The gripper's mechanism sits in a bar between two end blocks, and needs closing in front and on top. Datum: the bar's middle, in height midway between the jaws; x along it, y rearward, z up.

The end blocks fill x 107 to 115 on both sides, y ±31.5, z -29.5 to 30.5. Each has M3 threads in its top, in the middle of its 8 mm, at y -18 and 10. A folded back plate, with its outside at y 33 and z -31, already closes the rear, up to z 30.2, and the underside, forward to y -31.2.

Two jaws reach out through the front. Over their full travel their necks, which widen toward the arms, sweep x ±87 and z ±17 at y -33. A 2 mm sensor lead runs out along each neck, and sweeps x ±90 and z ±19.5 there. The jaws' arms run along outside the bar, ahead of y -34, and carry fingers 36 mm high; with the jaws shut, arms and fingers stay within x ±30. Nothing may rub on the jaws or their leads, and the guide rods inside should be easy to wipe and oil: two at y -22 and z ±9, two at y 20 and z ±22.5.

The cover takes only knocks. It comes off for service while the gripper stays on the robot, where columns stand at x ±133. Yearly need: 40.

Only two faces are open, so one bend does it: a front and a top, folded from 1.5 mm 5052 and powder-coated. The sheet lies directly on the end blocks and makes the bar 230 mm long, 66 mm deep and 63 mm high. The front stays 1 mm behind the jaws' arms, so it has no screw heads.

The front has one window of 184 x 44 mm. It clears the jaws' necks by 5 mm, both at each end of their travel and above and below, and the sensor leads by about 2 mm at each end and 2.5 mm above and below. The leads set its height: a window 40 mm high would clear the necks by 3 mm, but the leads by only 0.5 mm, so its edge could chafe them. A strip of 9 mm is left under the window.

The two front rods can be wiped and oiled through the window. The two rear ones lie 50 mm in, with their middles beyond its upper and lower edges, and are wiped with the cover off.

The front comes down flush with the back plate's underside and covers its edge, so no third flange is needed. Four M3 screws go in from above, where a driver reaches them between the columns. With the jaws shut, the cover then lifts off forward, and the fingers pass through its window.

The model, in FreeCAD:

```python
"""Gripper cover."""

import math
import FreeCAD as App
import Part
from FreeCAD import Vector

SIDES = (1, -1)
X, Y, Z = Vector(1, 0, 0), Vector(0, 1, 0), Vector(0, 0, 1)

THIN = 1.5
SHEET = 2  # chassis and brackets
PLATE = 3  # decks, trays and bumper carriers
BEND_R = {THIN: 1.5, SHEET: 2, PLATE: 4}  # inside
EDGE_R = 2  # free corners of blanks
CLEAR = {2: 2.4, 3: 3.4, 4: 4.5, 5: 5.5, 6: 6.6}
BAR_HALF, BAR_Y, BAR_Z, END_T = 115, 33, (-31, 32), 8
WINDOW = (184, 44)  # high enough for the sensor leads on the jaws' necks
BAR_TOP_SCREWS = [Vector(s * (BAR_HALF - END_T / 2), y, BAR_Z[1]) for s in SIDES for y in (-18, 10)]


def folded(thickness, low, high):
    """A bent sheet: a front panel from low to high and a top panel, with the metal inside."""
    inner = BEND_R[thickness]
    outer = inner + thickness
    bend_y, bend_z = -BAR_Y + outer, high - outer

    def point(y, z):
        return Vector(-BAR_HALF, y, z)

    def bend(radius):
        d = radius * math.sqrt(0.5)
        return Part.Arc(
            point(bend_y - radius, bend_z),
            point(bend_y - d, bend_z + d),
            point(bend_y, bend_z + radius),
        ).toShape()

    front = Part.makePolygon([
        point(bend_y - inner, bend_z),
        point(-BAR_Y + thickness, low),
        point(-BAR_Y, low),
        point(-BAR_Y, bend_z),
    ])
    top = Part.makePolygon([
        point(bend_y, high),
        point(BAR_Y, high),
        point(BAR_Y, high - thickness),
        point(bend_y, high - thickness),
    ])
    profile = Part.Wire(front.Edges + [bend(outer)] + top.Edges + [bend(inner)])
    sheet = Part.Face(profile).extrude(X * (2 * BAR_HALF))
    free = [e for e in sheet.Edges if abs(e.Length - thickness) < 1e-6]
    return sheet.makeFillet(EDGE_R, free)


def bore(seats, diameter, depth=8):
    return [Part.makeCylinder(diameter / 2, depth + 0.5, s + Z * 0.5, Z * -1) for s in seats]


def window(width, height, radius, depth=8):
    opening = Part.makeBox(width, depth + 0.5, height, Vector(-width / 2, -BAR_Y - 0.5, -height / 2))
    corners = [e for e in opening.Edges if e.BoundBox.YLength > depth]
    return opening.makeFillet(radius, corners)


low, high = BAR_Z
cover = folded(THIN, low, high)
cover = cover.cut(window(*WINDOW, EDGE_R))
for hole in bore(BAR_TOP_SCREWS, CLEAR[3]):
    cover = cover.cut(hole)

result = cover.removeSplitter()
Part.show(result)
```
